The axle carries both drive wheels and a bevel gear of a robot vacuum's steering turret. Positions are along y from the turret's centre.

- Bearings: 2.62 mm bores in plastic walls, from 7.9 to 9.0 mm on each side.
- Wheels: plastic, with 1.96 mm blind bores that start at ±9.3 and are 4.0 mm deep. The tread's centre is at ±11.8.
- Bevel gear: plastic, bore 2.46 mm, from y -3 to -7.85. It goes on from the -y end and must stop at -3 without measuring.
- All three are pressed on and turn with the axle.
- Another gear and its shaft end 2 mm above the axle's centreline.
- Load: 26 N on each wheel when someone leans on the robot; 50 mN·m at stall; 214 rpm.

We need 200,000 a year.

At this volume a stepped pin is best formed from wire without chips, so the axle is cold-headed C10C steel. It is 26.6 mm long and 2.5 mm across in the bearings.

The ends are reduced to 2 mm over 4.2 mm. That lets the bevel gear's 2.46 mm bore slide freely over the wheel's seat, so it is pressed on only for the last 6.1 mm. The shoulders stand at 9.1 mm, 0.2 mm short of the wheels, so each wheel stops on the axle's end and the track comes out right. A 3.3 mm collar, 1 mm wide, has its face at y -3 and stops the gear. It clears the shaft above by 2 - 1.65 = 0.35 mm. Knurls rolled under the three seats carry the torque.

The weakest section is the root of the 2 mm end: 26 x (11.8 - 9.1)/0.785 = 89 MPa in bending. If one wheel took all 52 N it would be about 180 MPa, still below the yield of this steel after cold forming.

The model, in OpenSCAD:

```openscad
/*
Drive axle, drawn along z from its -y end: z = 0 is at y -13.3, and the turret's centre at z = 13.3.

Knurled under both wheels and the pinion, which clears the thinner ends. The knurls are not drawn: they run
from z 0.4 to 3.7, 6.2 to 9.8 and 22.9 to 26.2, and leave the bearings' journals smooth.
*/

$fn = 96;

SHAFT_D = 2;
AXLE_D = 2.5;
COLLAR_D = 3.3;
AXLE_L = 26.6;
PINION_FRONT = 3;
AXLE_END = 4.2;
AXLE_STEPS = [
    [SHAFT_D, AXLE_END],
    [AXLE_D, AXLE_L / 2 - PINION_FRONT],
    [COLLAR_D, AXLE_L / 2 - PINION_FRONT + 1],
    [AXLE_D, AXLE_L - AXLE_END],
    [SHAFT_D, AXLE_L]
];

// A section of [radius, z] points, revolved about z.
module turned(points) {
    rotate_extrude() polygon(points);
}

// A stepped shaft's section as [radius, z] points, with chamfered ends.
function shaft_profile(steps, point = 0.2) =
    let (
        corners = [
            for (i = [0 : len(steps) - 1])
                let (r = steps[i][0] / 2, start = i == 0 ? 0 : steps[i - 1][1])
                    each [[r, start], [r, steps[i][1]]]
        ],
        first = corners[0][0],
        last = corners[len(corners) - 1][0],
        length = corners[len(corners) - 1][1]
    )
    [
        [0, 0],
        [first - point, 0],
        [first, point],
        for (i = [1 : len(corners) - 2]) corners[i],
        [last, length - point],
        [last - point, length],
        [0, length]
    ];

turned(shaft_profile(AXLE_STEPS));
```
